The nose of a small desk robot rests on a steel ball that rolls in any direction. This part keeps the ball and its four bearing balls in place. Heights count from the large ball's centre, which is 6 mm above the floor.

- Large ball: 12 mm. It must turn freely and stay in when the robot is lifted.
- Four 3 mm balls, at 45° to the robot's axis and 90° apart, have their centres 5.2 mm out and 5.4 mm up. In the worst case each pushes outward with 4.6 N.
- A cap closes the top at 8.5 mm. Its round plug, 12.1 mm across, reaches down to 6.25 mm.
- Two 2 mm thread-forming screws come down through the cap, 8.25 mm either side of centre, and end at 3.1 mm.
- Keep 2 mm off the floor.
- Dust and hair will get in.
- 20,000 a year.

Steel balls will rub here whenever the robot turns or is lifted, so the cup is moulded in acetal, which slides well without grease.

The ball drops in from above, with 0.15 mm of play all round. The seat closes in below the centre to an opening of 11 mm, which a 12 mm ball can't pass. The lower edge is 3.3 mm off the floor.

Each bearing ball rests against the edges of a slot 2.5 mm wide. The edges take the outward push, and a 3 mm ball can't escape. The slots run up to the top face, so the mould's core pulls straight out, and they are open outside, so some dirt can leave.

Two ears carry the screws in 1.6 mm pilots, 6.2 mm deep against 5.4 mm of screw. About 1.2 mm of plastic remains between pilot and ball seat.

The model, in FreeCAD:

```python
"""Caster housing. About the ball's centre. The ball goes in from above and can't pass the lip; each small ball sits against the edges of a slot."""

from math import radians, sqrt, tan
import FreeCAD as App
import Part
from FreeCAD import Vector

DRAFT = 0.5
SIDES = (-1, 1)  # the robot's right, then its left
LEAD_IN = 0.3
M2_CLEAR = 2.3
PILOT_D = 1.6
CASTER_Y, BALL_D, BALL_PLAY, CASTER_D, CASTER_EAR_R, CASTER_BLEND_R = -38.8, 12, 0.15, 16.2, 2.4, 1.5
CASTER_HOLES = 16.5
CUP_BOTTOM, CUP_TOP, CUP_EAR_AT, CUP_EDGE_R, PILOT_DEPTH = -2.7, 8.5, 1.1, 1.5, 6.2
SLOT_W, SLOT_AT, SLOT_ANGLES = 2.5, 3.9, (45, 135, 225, 315)
CASTER_SCREWS = [(s * CASTER_HOLES / 2, CASTER_Y) for s in SIDES]


def lean(height):
    """How far a drafted wall leans over that height."""
    return height * tan(radians(DRAFT))


def caster_outline(z, inset=0):
    """The round cup with its two ears, drawn in by inset."""
    ear_x = CASTER_HOLES / 2
    to_cup = CASTER_D / 2 + CASTER_BLEND_R
    to_ear = CASTER_EAR_R + CASTER_BLEND_R
    blend_x = (to_cup**2 - to_ear**2 + ear_x**2) / (2 * ear_x)
    ear = Vector(ear_x, 0, 0)
    blend = Vector(blend_x, sqrt(to_cup**2 - blend_x**2), 0)

    cup_r = CASTER_D / 2 - inset
    ear_r = CASTER_EAR_R - inset
    blend_r = CASTER_BLEND_R + inset
    from_cup = blend * (1 / to_cup)
    from_ear = (blend - ear) * (1 / to_ear)
    on_cup = from_cup * cup_r
    on_ear = ear + from_ear * ear_r
    on_blend = blend - (from_cup + from_ear).normalize() * blend_r

    def place(p, sx, sy):
        return Vector(sx * p.x, sy * p.y, z)

    arcs = [
        Part.Arc(place(on_ear, 1, -1), Vector(ear_x + ear_r, 0, z), place(on_ear, 1, 1)),
        Part.Arc(place(on_ear, 1, 1), place(on_blend, 1, 1), place(on_cup, 1, 1)),
        Part.Arc(place(on_cup, 1, 1), Vector(0, cup_r, z), place(on_cup, -1, 1)),
        Part.Arc(place(on_cup, -1, 1), place(on_blend, -1, 1), place(on_ear, -1, 1)),
        Part.Arc(place(on_ear, -1, 1), Vector(-ear_x - ear_r, 0, z), place(on_ear, -1, -1)),
        Part.Arc(place(on_ear, -1, -1), place(on_blend, -1, -1), place(on_cup, -1, -1)),
        Part.Arc(place(on_cup, -1, -1), Vector(0, -cup_r, z), place(on_cup, 1, -1)),
        Part.Arc(place(on_cup, 1, -1), place(on_blend, 1, -1), place(on_ear, 1, -1)),
    ]
    return Part.Wire([arc.toShape() for arc in arcs])


def caster_cup_outside():
    cup = Part.makeCone(
        CASTER_D / 2 - lean(CUP_TOP - CUP_BOTTOM),
        CASTER_D / 2 - lean(CUP_TOP - CUP_EAR_AT),
        CUP_EAR_AT - CUP_BOTTOM,
        Vector(0, 0, CUP_BOTTOM),
    )
    cup = cup.makeFillet(CUP_EDGE_R, [e for e in cup.Edges if abs(e.CenterOfMass.z - CUP_BOTTOM) < 0.01])
    eared = Part.makeLoft(
        [caster_outline(CUP_EAR_AT, lean(CUP_TOP - CUP_EAR_AT)), caster_outline(CUP_TOP)], True, True
    )
    return cup.fuse(eared)


seat = BALL_D / 2 + BALL_PLAY
housing = caster_cup_outside()
housing = housing.cut(Part.makeSphere(seat, Vector(0, 0, 0), Vector(0, 0, 1), -90, 0, 360))
housing = housing.cut(Part.makeCone(seat, seat + lean(CUP_TOP), CUP_TOP))
housing = housing.cut(Part.makeCone(seat, seat + LEAD_IN, LEAD_IN, Vector(0, 0, CUP_TOP - LEAD_IN)))

flare = SLOT_W / 2 + 2 * lean(CUP_TOP - SLOT_AT)
slot_profile = Part.makePolygon([
    Vector(0, -SLOT_W / 2, SLOT_AT),
    Vector(0, SLOT_W / 2, SLOT_AT),
    Vector(0, flare, CUP_TOP),
    Vector(0, -flare, CUP_TOP),
    Vector(0, -SLOT_W / 2, SLOT_AT),
])
slot = Part.Face(slot_profile).extrude(Vector(CASTER_D, 0, 0))
for angle in SLOT_ANGLES:
    housing = housing.cut(slot.rotated(Vector(0, 0, 0), Vector(0, 0, 1), angle))

for x, _ in CASTER_SCREWS:
    housing = housing.cut(Part.makeCylinder(PILOT_D / 2, PILOT_DEPTH, Vector(x, 0, CUP_TOP - PILOT_DEPTH)))
    housing = housing.cut(Part.makeCone(PILOT_D / 2, M2_CLEAR / 2, 2 * LEAD_IN, Vector(x, 0, CUP_TOP - 2 * LEAD_IN)))

result = housing
Part.show(result)
```
